Each side of our robot's head carries a round ear that needs a coloured centre. It is decoration, but children will pick at it, so it must not turn or fall out. It goes in by hand, from outside.

The datum is the floor of the ear's seat. The seat is 24.3 mm across and 1.1 mm deep. Its floor is a 1.1 mm thick web with a 3.2 mm square hole in the middle. Behind the web there is about 2 mm of room before the head's wall. The finished head may be no more than 100 mm wide, and the two seat floors are 76.6 mm apart.

Indoor toy; 200,000 pieces a year, the same for left and right.

The square hole can do both jobs, so the dome needs no other fixing. Two hooks snap through it, and their nearly square outline stops the dome turning.

Room behind the web is short: the hooks catch 1.3 mm below the seat's floor and end at 2.4 mm, where the head's curve still clears them. So the spring length is gained on the other side, by rooting the hooks in the dome's roof. That gives 6.7 mm. Over the barbs they measure 3.9 mm, so each bends 0.35 mm, and the strain is about 1.5 × 1.4 × 0.35 / 6.7² = 1.6%, which ABS stands. Small shoulders on the hooks rest on the web.

The dome is 24 mm across and 6.9 mm high with a 1.5 mm wall, and makes the head 90.4 mm wide. A shallow slot across it, 17 by 3.6 mm, is decoration. It is moulded in ABS, parted at the skirt, with two slides for the hooks' ledges.

The model, in CadQuery:

```python
"""Ear dome."""

from math import radians, tan
import cadquery as cq

WALL = 1.5
DRAFT = 0.7
DOME_R = 12
DOME_X = 45.2
EAR_WEB = (37.2, 38.3)
DOME_NECK = 3

DOME_SKIRT, DOME_CATCH = 2, EAR_WEB[0] - EAR_WEB[1] - 0.2
DOME_RISE = DOME_X - EAR_WEB[1] - DOME_SKIRT


def dome_body(depth):
    return (
        cq.Workplane("XZ")
        .lineTo(DOME_R - depth, 0)
        .lineTo(DOME_R - depth, DOME_SKIRT)
        .ellipseArc(DOME_R - depth, DOME_RISE - depth, 0, 90)
        .close()
        .revolve(360, (0, 0, 0), (0, 1, 0))
    )


dome = dome_body(0).cut(dome_body(WALL).rotate((0, 0, 0), (0, 0, 1), 90))

# shallow slot across the dome
floor = (
    cq.Workplane("XZ", origin=(0, 0, DOME_SKIRT))
    .ellipse(DOME_R - 0.4, DOME_RISE - 0.55)
    .extrude(3, both=True)
)
slot = cq.Workplane("XY", origin=(0, 0, DOME_SKIRT)).slot2D(17, 3.6).extrude(8).cut(floor)
dome = dome.cut(slot)

# two hooks snap through the square hole in the ear
neck, tip = DOME_NECK / 2, DOME_CATCH - 1.1
hooks = (
    cq.Workplane("XZ")
    .polyline([
        (0.7, tip), (neck - 0.1, tip), (neck + 0.45, DOME_CATCH - 0.25),
        (neck + 0.45, DOME_CATCH), (neck, DOME_CATCH), (neck, 0),
        (neck + 0.5, 0), (neck + 0.58, 5.7), (0.6, 5.7),
    ])
    .close()
    .extrude(2, both=True)
    .mirror("YZ", union=True)
)

# the hooks narrow by the draft towards their tips
side = neck + 0.07
less = (5.7 - tip) * tan(radians(DRAFT))
rib = (
    cq.Workplane("YZ")
    .polyline([(-side, 5.7), (side, 5.7), (side - less, tip), (less - side, tip)])
    .close()
    .extrude(3, both=True)
)

result = dome.union(hooks.intersect(rib))
```
